Beside a turning height dial on a flat table, something fixed must show which mark is being read. The dial's scale drum has a radius of 24 mm and starts 14 mm above the table, with its 30 marks, 5 mm apart, running up from the lower edge; from 27 mm upwards the dial widens to a radius of 25.5 mm. The table takes small screws from 28 mm radius outwards. There is no load except a careless hand, and dial and table move up and down together. One per machine, 150 a year.

The pointer should end close to the marks without hiding or touching them. I make a small angle piece. Its upright is 6 mm wide, 3 mm thick and 13 mm high, so it stops 1 mm below the drum's edge. Its inner face stands at 25.5 mm radius, 1.5 mm outside the drum.

A plain upright wouldn't show which mark is read: its top is 1 mm wider than the space between marks, so two of them can stand over it at once. A line 0.5 mm wide and 0.3 mm deep is therefore engraved up the middle of its outer face and on across its top. It starts 3 mm above the foot, so that the cutter's shank clears the foot.

The foot is 3 mm thick and runs outwards to 37 mm radius. One M2.5 screw at 33 mm holds it in the solid table. The hole is 2.9 mm, and its play lets the pointer be nudged before it is tightened.

A bent strip would do the same job, but its bend radius would take up much of so short a foot. Milled from 6061, the piece has a sharp inner corner and a thick upright that a knock won't bend. It is tumbled and clear anodised.

CAD program (CadQuery, mm):

```python
"""Dial index. Origin on the table, in the screw hole's axis; the dial's axis is at x = -33."""

import cadquery as cq

CLEAR = {2.5: 2.9, 3: 3.4, 4: 4.5, 5: 5.5, 6: 6.6, 8: 9}
LINE_W, LINE_DEPTH = 0.5, 0.3  # the engraved line that shows which mark is read

index = (
    cq.Workplane("XZ")
    .polyline([(-7.5, 0), (4, 0), (4, 3), (-4.5, 3), (-4.5, 13), (-7.5, 13)])
    .close()
    .extrude(3, both=True)
    .cut(cq.Workplane("XY").circle(CLEAR[2.5] / 2).extrude(3))
    # The line runs up the outer face from z = 6, and across the top
    .cut(cq.Workplane("YZ", origin=(-4.5, 0, 10)).slot2D(8, LINE_W, 90).extrude(-LINE_DEPTH))
    .cut(cq.Workplane("XY", origin=(-6, 0, 13)).rect(3, LINE_W).extrude(-LINE_DEPTH))
)

result = index
```
